Design the shaft for 27 film-peeling wheels. Each wheel slips between discs that must turn with the shaft yet slide along it.

Positions in mm from the front bearing's outer face:
- Bearings, bore 8, at 0 to 5 and 539.7 to 544.7. Their flanges rest on the outsides of the frame plates. The shaft must not shift endways.
- Wheels (28 across), discs (22 across), a spring and its collar slide on from the front and lie between 21.1 and 509.6. Their bores will follow your diameter. The collar's M4 set screw is at 25.1.
- A drive pulley, bore 8, fills 509.6 to 531.6, with an M4 set screw at 514.1. The last spacer of the stack presses on its hub with 8 N.

Pinch wheels load the shaft with 100 N, spread along it; keep the sag below 0.5. The slipping wheels limit the torque to 1 N m. Indoor use, 600 a year.

Sag sets the thickness. The wheels fill the middle 445 mm of the 540 mm between the bearings. With 100 N spread over them, a 16 mm body with its flat sags about 0.43 mm, close to the limit of 0.5; at 8 mm, the size of the bearings, it would sag about 6 mm. So the body is 16 mm bright bar of stainless 303, and only the journals are turned down and ground, to 7.99 mm.

A flat, 7 mm from the axis, runs along the whole body. It turns the discs, lets them slide as the spring closes the stack, and seats the collar's set screw. A second flat, 9 mm long, on the rear journal takes the pulley's screw.

The body runs from 6 to 508.7 mm. It stops 1 mm short of the front bearing and 0.9 mm short of the pulley, so the spacer can reach past the shoulder and press on the hub.

Both ends are tapped M5 and lie flush with the bearings. The screw heads overlap the inner rings and hold the shaft endways.

CAD program (build123d, mm):

```python
"""Peel shaft. Its thick body bears the nips of all lanes, and a flat along it drives the clutch discs."""

from build123d import *

UP = (0, 0, 1)
DOWN = (0, 0, -1)
RIGHT = (1, 0, 0)
CUT = Mode.SUBTRACT
PITCH = {2: 0.4, 3: 0.5, 4: 0.7, 5: 0.8, 10: 1}
POINT = 0.3  # a drill's point over its diameter
FLANGE_688 = (18, 1.1)
SHAFT_FLAT, SHAFT_CHAMFER, END_THREAD, END_DRILLED = 0.5, 0.3, 12, 14
SHAFT_D = 8
PEEL_FRONT = 47.5
PEEL_REAR = 585
PEEL_T = 2.5
PEEL_SPAN = PEEL_REAR - PEEL_FRONT
PEEL_SHAFT_L = PEEL_SPAN + 2 * (PEEL_T + FLANGE_688[1])
PEEL_SHAFT_D, PEEL_FLAT, PEEL_SHOULDERS = 16, 7, (6, PEEL_SHAFT_L - 36)  # the flat from the axis
PEEL_JOURNAL, PEEL_PULLEY_FLAT = SHAFT_D - 0.01, (PEEL_SHOULDERS[1] + 1, PEEL_SHOULDERS[1] + 10)


def facing(point, way):
    """A frame at a point with its z along a way; its x points up where the way is level."""
    return Location(Plane(point, x_dir=RIGHT if way[2] else UP, z_dir=way))


CENTRE = [(0, 0)]


def outline(corners):
    """A face through corners (u, v), or (u, v, radius) where they are rounded."""
    face = Face(Wire.make_polygon([c[:2] for c in corners]))
    face = face if face.normal_at().Z > 0 else Face(Wire.make_polygon([c[:2] for c in corners[::-1]]))
    for u, v, radius in (c for c in corners if len(c) > 2):
        face = face.fillet_2d(radius, [face.vertices().sort_by_distance((u, v, 0))[0]])
    return face


def block(x0, x1, y0, y1, z0, z1, mode=Mode.ADD):
    with Locations(((x0 + x1) / 2, (y0 + y1) / 2, (z0 + z1) / 2)):
        Box(abs(x1 - x0), abs(y1 - y0), abs(z1 - z0), mode=mode)


def rod(d, start, end, mode=Mode.ADD, axis="z", at=CENTRE):
    """Round bosses or bores along an axis."""
    middle = (start + end) / 2
    with Locations(*[{"x": (middle, u, v), "y": (u, middle, v), "z": (u, v, middle)}[axis] for u, v in at]):
        Cylinder(d / 2, abs(end - start), rotation={"x": (0, 90, 0), "y": (90, 0, 0), "z": (0, 0, 0)}[axis], mode=mode)


def turned(profile, mode=Mode.ADD):
    """Revolves a profile (radius, z) about z."""
    add(Solid.revolve(Plane.XZ * outline(profile), 360, Axis.Z), mode=mode)


def drill(d, depth):
    """A blind hole down from z = 0, with its point."""
    turned([(0, 0), (d / 2, 0), (d / 2, -depth), (0, -depth - POINT * d)], CUT)


def tapped_ends(length, ends, thread):
    """Threads in the ends of a shaft: 0 the first, 1 the other."""
    for end in ends:
        with Locations(facing((0, 0, end * length), UP if end else DOWN)):
            rod(thread, 0, -END_THREAD, CUT)
            drill(thread - PITCH[thread], END_DRILLED)


with BuildPart() as part:
    rod(PEEL_SHAFT_D, *PEEL_SHOULDERS)
    chamfer(part.edges().filter_by(GeomType.CIRCLE), SHAFT_CHAMFER)
    block(PEEL_FLAT, PEEL_SHAFT_D, -PEEL_SHAFT_D, PEEL_SHAFT_D, *PEEL_SHOULDERS, CUT)
    rod(PEEL_JOURNAL, 0, PEEL_SHAFT_L)
    ends = part.edges().sort_by(Axis.Z)
    chamfer([ends[0], ends[-1]], SHAFT_CHAMFER)
    block(SHAFT_D / 2 - SHAFT_FLAT, SHAFT_D, -SHAFT_D, SHAFT_D, *PEEL_PULLEY_FLAT, CUT)
    tapped_ends(PEEL_SHAFT_L, [0, 1], 5)

result = part.part
```
